Fixed half of a rotary vacuum joint: it carries a spindle turning at 8,500 rpm and brings suction to its cross hole. Heights in mm from the mounting plate's top.

- Plate: bore 25 H7, four M4 threads on a 48 circle at 45°.
- Coupling: 20 across, top at 9.5; two M4 set screws at 5.75, facing left and front, tightened in place.
- Bearings: 608 at 12.1–19.1, with a wave washer in 1.2 above it; 6900 at 37.6–43.6.
- Spindle: 3 mm cross hole at 27.3; 9 mm seal tracks at 20.9–24.4 and 30.2–36.4, for 9 × 16 × 4 lip seals.
- Retainer: 38 across, flange underside at 44.9, three M3 screws on a 29 circle.
- M5 fittings with 4 mm threads and sealing rings: hose to the right, vacuum switch to the front.
- Load: 25 N sideways at 94.
- 85 kPa below ambient; liquid resist and acetone must drain. 500 a year.

Two bearings, two seals and a gallery must share one axis, so this is a turned part. 6061 leads away seal heat and is anodised with the seats masked. The upper seats are turned in one holding and the lower ones from a collet on the body.

The side load puts 25 × 78.4 / 25 = 78 N on the upper bearing. The 38 mm body leaves 8 mm of wall round its 22 mm seat, with 2 mm between the seat and the retainer's threads.

Between the 16 mm seal seats lies a gallery 12 across and 7 high, whose edges back the seals. The 3 mm outlet reaches 0.3 below its floor, so liquid leaves. The switch's 2 mm tap sits just under the roof, away from that liquid. Both ports have flat spot faces for their sealing rings.

A 59 mm flange takes the four screws and a spigot centres it in the plate. Two 4.5 mm holes through the flange let set screws and key reach the coupling. The body ends at 44.6, 0.3 short of the retainer's flange, so the retainer always clamps the bearing.

CAD program (CadQuery, mm):

```python
"""Vacuum chamber. Fixed half of the rotary joint: a gallery between two lip seals, between two bearings.
It drains to the filter, and the vacuum switch senses it ahead of fitting, hose and filter."""

import cadquery as cq

CLEAR = {3: 3.4, 4: 4.5, 5: 5.5}  # clearance holes
PITCH = {3: 0.5, 4: 0.7, 5: 0.8, 26: 1.5, 28: 1}
M5_STUB = 4
M5_TAP = M5_STUB + 1.5
EDGE = 0.3  # broken edges
LEAD_IN_W, LEAD_IN_L = 0.4, 0.7  # 30 degrees, into a seat
DRILL_POINT = 0.3  # its height to its diameter
PILOT_D = 25
PILOT_PLAY = 0.03
FLAT_TURNS = (180, 270)  # flats and set screws face the left and the front
PLATE_BORE = PILOT_D  # H7
SPIGOT_D, SPIGOT_H, COUPLING_ROOM = PLATE_BORE - PILOT_PLAY, 3, 22.5  # spigot in the plate's bore, and the bore round the coupling
CHAMBER_D, CHAMBER_H = 38, 44.6
CHAMBER_FLANGE_D, CHAMBER_FLANGE_H, CHAMBER_PCD = 59, 10, 48
GALLERY_D, GALLERY_H = 12, 7
PORT_D, SENSE_D, PORT_FACE, PORT_SPOT = 3, 2, 17.5, 13
RETAINER_SPIGOT = 1.3
RETAINER_PCD, RETAINER_TAP = 29, 6.5
RETAINER_GAP = 0.3  # under its flange, so that its spigot always bears on the ring
BEARING_D = 22
UPPER_BEARING_W = 6
LOWER_BEARING_W = 7
SEAT_FIT = 0.01
SEAT_D = BEARING_D + SEAT_FIT
RELIEF_D, RELIEF_H = 19, 1  # clears an inner ring
SEAL_D = 16
SEAL_W = 4
WAVE_GAP = 1.2
RETAINER_Z = CHAMBER_H + RETAINER_GAP
SHOULDER_Z = RETAINER_Z - RETAINER_SPIGOT
UPPER_BEARING_Z = SHOULDER_Z - UPPER_BEARING_W
RELIEF_Z = UPPER_BEARING_Z - RELIEF_H
UPPER_SEAL_Z = RELIEF_Z - 1 - SEAL_W
LOWER_SEAL_Z = UPPER_SEAL_Z - GALLERY_H
SENSE_Z = UPPER_SEAL_Z - EDGE - SENSE_D / 2  # the vacuum switch's tap, above what the spindle throws out
DRAIN_Z = LOWER_SEAL_Z - EDGE + PORT_D / 2  # the outlet reaches below the gallery's floor
LOWER_FLOOR_Z = LOWER_SEAL_Z - SEAL_W - EDGE
LOWER_BEARING_Z = LOWER_FLOOR_Z - WAVE_GAP - LOWER_BEARING_W
COUPLING_L = 26
COUPLING_Z = -3.5
COUPLING_HUB = 7.5
UPPER_SET_SCREW_Z = COUPLING_Z + (COUPLING_L - COUPLING_HUB) / 2
KEY_HOLE = 4.5
DRAIN_PORT = cq.Plane(origin=(PORT_FACE, 0, DRAIN_Z), xDir=(0, 1, 0), normal=(1, 0, 0))
SENSE_PORT = cq.Plane(origin=(0, -PORT_FACE, SENSE_Z), xDir=(1, 0, 0), normal=(0, -1, 0))


def turned(corners):
    """A solid of revolution about Z, its half section through corners (x, z)."""
    return cq.Workplane("XZ").polyline(corners).close().revolve(360, (0, 0, 0), (0, 1, 0))


def bevel(d, z, across, along):
    """The two corners of a chamfer where diameter d meets the face at z: on the face, then on the diameter."""
    return [(d / 2 + across, z), (d / 2, z + along)]


def tap_drill(d, depth):
    """The room of a blind tapped hole below z = 0: thread, three pitches of core hole, drill point."""
    core, floor = (d - PITCH[d]) / 2, depth + 3 * PITCH[d]
    return turned([(0, 0), (d / 2, 0), (d / 2, -depth), (core, -depth), (core, -floor),
                   (0, -floor - 2 * DRILL_POINT * core)]).val()


CHAMBER_BODY = [*bevel(CHAMBER_D, CHAMBER_H, -EDGE, -EDGE), (CHAMBER_D / 2, CHAMBER_FLANGE_H),
                *bevel(CHAMBER_FLANGE_D, CHAMBER_FLANGE_H, -EDGE, -EDGE)]
CHAMBER_FOOT = [*bevel(SPIGOT_D, -SPIGOT_H, -EDGE, EDGE), (SPIGOT_D / 2, 0), *bevel(CHAMBER_FLANGE_D, 0, -EDGE, EDGE)]
UPPER_SEATS = [*bevel(SEAT_D, CHAMBER_H, LEAD_IN_W, -LEAD_IN_L), (SEAT_D / 2, UPPER_BEARING_Z),
               (RELIEF_D / 2, UPPER_BEARING_Z), (RELIEF_D / 2, RELIEF_Z),
               *bevel(SEAL_D, RELIEF_Z, LEAD_IN_W, -LEAD_IN_L), (SEAL_D / 2, UPPER_SEAL_Z)]
LOWER_SEATS = [*bevel(COUPLING_ROOM, -SPIGOT_H, EDGE, EDGE), (COUPLING_ROOM / 2, LOWER_BEARING_Z - 1 - LEAD_IN_L),
               (SEAT_D / 2, LOWER_BEARING_Z - 1), (SEAT_D / 2, LOWER_FLOOR_Z),
               *bevel(SEAL_D, LOWER_FLOOR_Z, LEAD_IN_W, LEAD_IN_L), (SEAL_D / 2, LOWER_SEAL_Z)]

gallery = [(GALLERY_D / 2, UPPER_SEAL_Z), (GALLERY_D / 2, LOWER_SEAL_Z)]
chamber = (
    turned(CHAMBER_FOOT + CHAMBER_BODY[::-1] + UPPER_SEATS + gallery + LOWER_SEATS[::-1])
    .edges("%CIRCLE")
    .filter(lambda e: abs(e.radius() - CHAMBER_D / 2) < 0.01 and abs(e.Center().z - CHAMBER_FLANGE_H) < 0.01)
    .fillet(1)
)

for port, d in ((DRAIN_PORT, PORT_D), (SENSE_PORT, SENSE_D)):
    chamber = (
        chamber
        .cut(cq.Workplane(port).circle(PORT_SPOT / 2).extrude(CHAMBER_D / 2))
        .cut(cq.Workplane(port).circle(d / 2).extrude(-PORT_FACE))
        .cut(cq.Workplane(obj=tap_drill(5, M5_TAP).moved(port.location)))
    )

key_hole = cq.Workplane("YZ", origin=(0, 0, UPPER_SET_SCREW_Z)).circle(KEY_HOLE / 2).extrude(CHAMBER_FLANGE_D)
for turn in FLAT_TURNS:
    chamber = chamber.cut(key_hole.rotate((0, 0, 0), (0, 0, 1), turn))

retainer_hole = tap_drill(3, RETAINER_TAP)
chamber = chamber.cut(
    cq.Workplane("XY", origin=(0, 0, CHAMBER_H))
    .polarArray(RETAINER_PCD / 2, 90, 360, 3)
    .eachpoint(lambda loc: retainer_hole.moved(loc), True)
)
chamber = chamber.cut(
    cq.Workplane("XY")
    .polarArray(CHAMBER_PCD / 2, 45, 360, 4)
    .circle(CLEAR[4] / 2)
    .extrude(CHAMBER_FLANGE_H)
)

result = chamber
```
